This piece closes the rear of a quadcopter's body between floor and deck, which are 40 mm apart. Datum: the floor under the rotors' centre, x forward, y left, z up.

- Keep behind x -54, where the arm clamps end, and inside the floor's edges at x -124.5 and y ±36.5.
- Two round posts, 5 across, stand at (-120, ±32).
- The battery plug faces left at x -70, z 31.8, its mouth at y 33.5. Its body is 21 × 10 and 20 long. A flange, 29 wide, 16 high and 3 thick, begins 10 behind the mouth.
- M3 screws come up through the floor at (-81, 26.5) and (-59, 26.5).
- Two antenna sockets with 6.35 threads point rearward at y ±23, z 12.
- A sensor lead leaves at the rear, near the top.

Hands push and pull the plug at every battery change; take 60 N. 300 a year.

Side walls, end wall and plug holder make one intricate piece, and 300 a year suit printing in PA12 powder. The walls are 2 mm. Columns of 9 mm with 5.4 bores slip over the posts and locate it.

The 60 N should not go into the thin side wall. The plug sits in a cradle on two feet, each with a threaded insert for a screw from the floor. The plug drops in from above: a slot 29.3 × 3.2 takes its flange, and the deck then shuts it in. The flange bears on a strip 3.8 wide and 16 high at each side, so 60 / (2 × 3.8 × 16) = 0.5 MPa. On a push the strips behind the flange hang on the slot's end walls, which are only 1.35 thick and 16.2 high. Even without help from the slot's floor, 30 N acting 2.7 from the middle of each wall gives 30 × 2.7 / (16.2 × 1.35² / 6) + 30 / (16.2 × 1.35) = 18 MPa, against about 45 for printed PA12.

A window 24 wide and 21.5 high gives access to the mouth, which lies 2.5 behind the outer face and is guarded from knocks.

The antenna holes are 6.6. The sensor lead has a notch open to the top, so it can be laid in with its plug on.

The part in FreeCAD (millimetres):

```python
"""Rear wall."""

import math
import FreeCAD as App
import Part
from FreeCAD import Vector

INSERT_D, INSERT_L = 4, 4  # M3 heat-set insert
FLOOR_Z = 159
BODY_H = 40
WALL = 2
BODY_REAR = -124
BODY_Y = 36
ROOT_X = 54
REAR_POSTS = [(-120, 32), (-120, -32)]
WINDOW_X, WINDOW_W, WINDOW_Z, WINDOW_TOP, WINDOW_NECK = -70, 24, 175, 196.5, 8
PLUG_Y, PLUG_Z, PLUG_SIZE = 33.5, 190.8, (21, 20, 10)  # mouth and body of the XT90 battery plug in the window
PLUG_FLANGE, PLUG_SHROUD = (29, 3, 16), 10
CRADLE_SCREWS = [(WINDOW_X + x, 26.5) for x in (-11, 11)]  # hold the plug's cradle on the bottom plate
WINDOW_DEEP = 8
TAIL_LEAD_Z = 195
STICK_AT = (-145, 23, 171)
X, Y, Z = Vector(1, 0, 0), Vector(0, 1, 0), Vector(0, 0, 1)


def block(x0, x1, y0, y1, z0, z1, r=0, along=Z):
    """A box between two corners, with its edges along one axis rounded by r."""
    corner = Vector(min(x0, x1), min(y0, y1), min(z0, z1))
    box = Part.makeBox(abs(x1 - x0), abs(y1 - y0), abs(z1 - z0), corner)
    if r:
        edges = [e for e in box.Edges if abs(e.tangentAt(e.FirstParameter).dot(along)) > 0.9]
        box = box.makeFillet(r, edges)
    return box


def boss(d, z0, z1, at):
    return [Part.makeCylinder(d / 2, z1 - z0, Vector(x, y, z0)) for x, y in at]


def cone(d0, z0, d1, z1, at):
    return [Part.makeCone(d0 / 2, d1 / 2, z1 - z0, Vector(x, y, z0)) for x, y in at]


def wall_shell(end, posts):
    """Two side walls and an end wall, with a column round each corner standoff."""
    way = math.copysign(1, end)
    shell = block(way * 40, end, -BODY_Y, BODY_Y, 0, BODY_H, 5)
    shell = shell.cut(block(way * 30, end - way * WALL, WALL - BODY_Y, BODY_Y - WALL, 0, BODY_H, 3))
    shell = shell.cut(block(0, way * ROOT_X, -50, 50, 0, BODY_H))
    shell = shell.multiFuse(boss(9, 0, BODY_H, posts)).removeSplitter()
    for tool in boss(5.4, 0, BODY_H, posts) + cone(6.4, 0, 5.4, 0.5, posts):
        shell = shell.cut(tool)
    return shell


x0, x1, sill = WINDOW_X - WINDOW_W / 2, WINDOW_X + WINDOW_W / 2, WINDOW_Z - FLOOR_Z
wide, thick, high = PLUG_FLANGE
half, face, middle, rear = PLUG_SIZE[0] / 2 + 0.2, PLUG_Y - PLUG_SHROUD, PLUG_Z - FLOOR_Z, 2 * WINDOW_X + ROOT_X

wall = wall_shell(BODY_REAR, REAR_POSTS)

# The XT90's cradle stands on two screwed feet; a slot takes the plug's flange, and the deck shuts it
wall = wall.fuse(block(rear, -ROOT_X, 22, BODY_Y - 1, 0, BODY_H)).removeSplitter()
wall = wall.cut(block(WINDOW_X - 6.5, WINDOW_X + 6.5, 22, BODY_Y - WALL, 0, sill - WALL))
wall = wall.fuse(block(rear, -ROOT_X, face - thick - 3.2, face, middle - high / 2 - 3, BODY_H)).removeSplitter()

slot_x0, slot_x1 = WINDOW_X - wide / 2 - 0.15, WINDOW_X + wide / 2 + 0.15
wall = wall.cut(block(slot_x0, slot_x1, face - thick - 0.1, face + 0.1, middle - high / 2, BODY_H))
lead_in = [
    Vector(slot_x0, face - thick - 0.7, BODY_H),
    Vector(slot_x0, face + 0.7, BODY_H),
    Vector(slot_x0, face - thick / 2, BODY_H - thick / 2 - 0.7),
]
wall = wall.cut(Part.Face(Part.makePolygon(lead_in + lead_in[:1])).extrude(X * (slot_x1 - slot_x0)))

wall = wall.cut(block(WINDOW_X - half, WINDOW_X + half, 0, BODY_Y - WALL, middle - PLUG_SIZE[2] / 2, BODY_H))
for screw in boss(INSERT_D, 0, INSERT_L + 1.5, CRADLE_SCREWS):
    wall = wall.cut(screw)
wall = wall.cut(block(x0, x1, BODY_Y - WINDOW_DEEP, BODY_Y, sill, WINDOW_TOP - FLOOR_Z, 3, Y))  # window
wall = wall.cut(block(WINDOW_X - WINDOW_NECK / 2, WINDOW_X + WINDOW_NECK / 2, BODY_Y - WINDOW_DEEP, BODY_Y, middle, BODY_H))
for side in (1, -1):
    wall = wall.cut(Part.makeCylinder(6.6 / 2, WALL, Vector(BODY_REAR, side * STICK_AT[1], STICK_AT[2] - FLOOR_Z), X))
wall = wall.cut(block(BODY_REAR, BODY_REAR + WALL, -5, 5, TAIL_LEAD_Z - FLOOR_Z - 3, BODY_H + 3, 2, X))

result = wall.removeSplitter()
Part.show(result)
```
